- Closes the top of a robot's control box; a second one closes the bottom.
- The box's walls measure 370 x 120 mm outside. Their edge stops 3 mm short of the cap's outer face, which is the datum.
- Pilot holes for 2.9 mm tapping screws lie 11 from the datum: in each short wall 40 to either side of its middle, and in the long wall toward the stand's column 150 to either side.
- The column's flat face runs 4 mm from that long wall. It is 127 wide and its middle lies 3 from the wall's, so the screws at 150 are clear of it.
- Workshop air with dripping coolant. No load but handling.
- 300 a year.

A folded tray does this job with no tooling at 300 a year. It is 1.5 mm DC01 sheet, cut by laser, bent on the brake and painted.

The outside is 124 x 374. The lips pass outside the walls, and at the top drips run off over the joint, except at the ear. Between the lips it measures 121 x 371, which gives 0.5 mm a side. With 120 x 370, exactly the walls' size, paint and the scatter of the bends keep the cap from going on. The lips are 22 deep, which puts the screws halfway up. The bends have an inside radius of 1.5 mm, and the walls stop at the 3 mm line where the lips become straight. Toward the column the 1.5 mm sheet and the 0.5 mm of play leave 2 mm of air.

On that side the middle 271 mm of the lip is left out. In its place an ear is bent the other way; it starts 268 long and tapers to 130 at its tip. Each short lip also has a notch 26 wide and 11 high. The six screw holes are 3.4 mm.

At the ear no lip covers the joint: without a seal a slot 1.5 mm high and 271 long stands open, and coolant that runs down the ear follows the bend into the box. The bottom cap's lips stand up and catch what runs down the walls. So both caps get closed-cell nitrile foam tape after painting, 10 wide and 3 thick, all round the inside of the flat face, out to the lips and, at the ear, 2 mm over the bend, because the wall's edge stands partly over it. The walls' edges squeeze it to half its thickness, so each cap is pressed home by hand while its screws go in, and the open corners drain the bottom cap.

The model, in build123d:

```python
"""Box cap. z = 0 on its outer face, the lips toward +z, so the top cap is drawn upside down; +x is toward the column."""

import math
from dataclasses import dataclass
from build123d import *

LEAD = 0.5
CLEAR = {3: 3.4, 4: 4.5, 5: 5.5, 6: 6.6, 8: 9.0}
HEAD = {3: 5.5, 4: 7.0, 5: 8.5, 6: 10.0}  # ISO 4762
POINT = 140
BOX_W = 124  # width and length leave 0.5 between lip and wall on each side
BOX_L = 374
BOX_T = 1.5
BOX_LIP = 22
BOX_NOTCH = (26, 11)  # in the caps' ends
BOX_EAR = ((268, 15), (130, 34))  # beside the column the middle of a cap's lip is bent outward: its length at two heights
BOX_SCREWS = (80, 300)


@dataclass
class Holes:
    """A pattern of like holes. Each place lies in a mouth, with z out of the metal."""

    places: list
    d: float
    depth: float
    tap: int = 0
    thread: float = 0  # depth of a blind thread
    sink: float = 0
    bore: tuple = ()  # counterbore: diameter, depth
    through: bool = True
    ream: bool = False
    point: float = POINT


def clearance(places, size, depth, bore=0):
    return Holes(places, CLEAR[size], depth, bore=(HEAD[size] + 0.5, bore) if bore else ())


def drill(*patterns):
    """Cuts patterns of holes from the piece that is being built."""
    for h in patterns:
        r, wide = h.d / 2, (h.tap or h.d) / 2
        side = [(h.sink / 2, 0), (wide, wide - h.sink / 2)] if h.sink else [(h.bore[0] / 2, 0), (h.bore[0] / 2, -h.bore[1]), (wide, -h.bore[1])] if h.bore else [(wide, 0)]
        if h.through:
            side += [(wide, -h.depth), (0, -h.depth)]
        else:
            side += [(wide, -h.thread), (r, -h.thread)] * bool(h.tap) + [(r, -h.depth), (0, -h.depth - r / math.tan(math.radians(h.point / 2)))]
        cutter = Solid.revolve(half_section([(0, LEAD), (side[0][0], LEAD), *side]), 360, Axis.Z).rotate(Axis.Z, 45)
        with Locations(*h.places):
            add(cutter, mode=Mode.SUBTRACT)


def half_section(points):
    """The face through (r, z) points that a round piece is revolved from."""
    return Face(Wire.make_polygon([(r, 0, z) for r, z in points]))


def block(x, y, z, mode=Mode.ADD):
    """A box between two values on each axis."""
    with Locations((sum(x) / 2, sum(y) / 2, sum(z) / 2)):
        Box(abs(x[1] - x[0]), abs(y[1] - y[0]), abs(z[1] - z[0]), mode=mode)


def flange(length, height):
    """A sheet's edge along y, bent up at x = 0 with an inside radius of one thickness."""
    with BuildPart() as bend:
        with BuildSketch(Plane.XZ):
            with Locations((0, 2 * BOX_T)):
                Circle(2 * BOX_T)
                Circle(BOX_T, mode=Mode.SUBTRACT)
            Rectangle(2 * BOX_T, 2 * BOX_T, align=Align.MIN, mode=Mode.INTERSECT)
            with Locations((BOX_T, 2 * BOX_T)):
                Rectangle(BOX_T, height - 2 * BOX_T, align=Align.MIN)
        extrude(amount=length / 2, both=True)
    return bend.part


def cap_screw_places(z):
    """Two in each end and two toward the column, looking outward."""
    ends = [Location(Plane((a * BOX_SCREWS[0] / 2, b * BOX_L / 2, z), z_dir=(0, b, 0))) for b in (-1, 1) for a in (-1, 1)]
    return ends + [Location(Plane((BOX_W / 2, b * BOX_SCREWS[1] / 2, z), z_dir=(1, 0, 0))) for b in (-1, 1)]


def box_ear():
    """x along the cap, y out from its inner face."""
    (root, low), (tip, high) = BOX_EAR
    with BuildSketch() as ear:
        Polygon((-root / 2, 0), (root / 2, 0), (root / 2, low), (tip / 2, high), (-tip / 2, high), (-root / 2, low), align=None)
    return ear.sketch


w, l, (root, _), (_, high) = BOX_W - 4 * BOX_T, BOX_L - 4 * BOX_T, *BOX_EAR
with BuildPart() as ear:
    add(flange(root, high))
    extrude(Plane.YZ * box_ear(), 2 * BOX_T, dir=(1, 0, 0), mode=Mode.INTERSECT)
with BuildPart() as piece:
    block((-w / 2, w / 2), (-l / 2, l / 2), (0, BOX_T))  # after painting, foam tape 10 x 3 goes round its inner face
    for turn, (out, length) in enumerate(((w, l), (l, w)) * 2):
        add(flange(length, BOX_LIP).moved(Rot(0, 0, 90 * turn) * Pos(out / 2, 0)))
    block((-BOX_NOTCH[0] / 2, BOX_NOTCH[0] / 2), (-BOX_L, BOX_L), (BOX_LIP - BOX_NOTCH[1], BOX_LIP), Mode.SUBTRACT)
    block((w / 2, BOX_W), (-root / 2 - BOX_T, root / 2 + BOX_T), (0, BOX_LIP), Mode.SUBTRACT)
    add(ear.part.moved(Pos(w / 2, 0, BOX_T) * Rot(180, 0, 0)))
    drill(clearance(cap_screw_places(BOX_LIP / 2), 3, BOX_T))

result = piece.part
```
